- Side rail for the pleated blind and insect net of a roof window. It leads their pull bars and hides the cloth's edges.
- Datum: mouth of the rail, at mid height and mid length; x into the rail, y along it.
- It lies on the frame's face at z -10 and carries a cover at z 10. End walls stand at y ±242.2. Frame, bosses and end walls are one ASA moulding, which shrinks in frost.
- Pleats 16 mm high reach in to x 9. Sprung sliders, made for a channel 17.6 mm high, run the length of it and hold by friction.
- A pile strip, 15 x 5 mm, is stuck inside; its face belongs at x 9.8.
- Frame bosses for 2.9 mm screws stand at x 23, y ±170, with their tops at z -0.8. Nothing may pass x 28.5.
- Loads are light: slider pressure and a hand's stray push.
- Two a window, 40,000 a year.

One section from end to end, smooth for the sliders, is a job for an extrusion: 6063-T6, sawn to 482.4 mm, slotted for its screws and anodised. That length leaves 1 mm to each end wall at 20 °C, which is room enough in frost, as worked out below.

The section is a channel, 20 mm high outside to fill the space between face and cover. Walls of 1.2 mm leave the 17.6 mm the sliders need, and 0.8 mm above and below the pleats. It is 16 mm deep, so the back wall's inside lies at x 14.8 and a 5 mm pile strip ends at x 9.8, just behind the cloth's edge.

The screws have to stay out of the channel, where the sliders run. A fin 12 mm wide and 1.6 mm thick therefore stands out from the back at mid height and lies on the bosses. It has two slots for the screws, 3.2 mm wide and 5.2 mm long, lengthwise and centred at y ±170, and ends at x 28.

The end gaps and the slots are there for the frame's shrinking. ASA moves about 0.07 mm per metre and degree more than aluminium. From 20 to -20 °C that is 1.4 mm over the rail's length, where the two end gaps give 2 mm, and 0.95 mm between the screws, where the slots give 2.3 mm. Gaps of 0.4 mm and round 3.2 mm holes would give only 0.8 mm and 0.3 mm. The end walls would then press on the rail and the screws would bend their bosses. The screws are driven snug, not hard, so that the fin can slide under their heads.

CAD program (CadQuery, mm):

```python
"""Guide."""

import cadquery as cq

CLEAR = {2.9: 3.2, 3.5: 4, 4.2: 4.6}
OPENING_Y = 215
GUIDE_X, GUIDE_W, GUIDE_H, PROFILE_T, FIN_W, FIN_T, GUIDE_SCREWS = 310, 16, 20, 1.2, 12, 1.6, 340
GUIDE_SCREW_X = GUIDE_X + GUIDE_W + 7
GUIDE_SLIDE = 2  # the screw holes are slots, as the frame shrinks more than the rail
CLOTH_T = 0.3
PLEATS = 31
FOLD_R = 0.3
PLEAT_PITCH = 2 * FOLD_R + CLOTH_T
SCREEN_END = OPENING_Y + (PLEATS - 1) * PLEAT_PITCH + CLOTH_T


def guide_section():
    """A channel that opens toward -x, with a fin for the screws."""
    half = [(GUIDE_W + FIN_W, FIN_T / 2), (GUIDE_W, FIN_T / 2), (GUIDE_W, GUIDE_H / 2), (0, GUIDE_H / 2),
            (0, GUIDE_H / 2 - PROFILE_T), (GUIDE_W - PROFILE_T, GUIDE_H / 2 - PROFILE_T)]
    return half + [(x, -y) for x, y in half[::-1]]


GUIDE_L = 2 * SCREEN_END - 2.2  # leaves 1 to each end wall, for the frame's shrinking in frost

screw_slots = (
    cq.Workplane("XY", origin=(GUIDE_SCREW_X - GUIDE_X, 0, 0))
    .pushPoints([(0, -GUIDE_SCREWS / 2), (0, GUIDE_SCREWS / 2)])
    .slot2D(CLEAR[2.9] + GUIDE_SLIDE, CLEAR[2.9], 90)
    .extrude(FIN_T, both=True)
)

result = (
    cq.Workplane("XZ")
    .polyline(guide_section())
    .close()
    .extrude(GUIDE_L / 2, both=True)
    .cut(screw_slots)
)
```
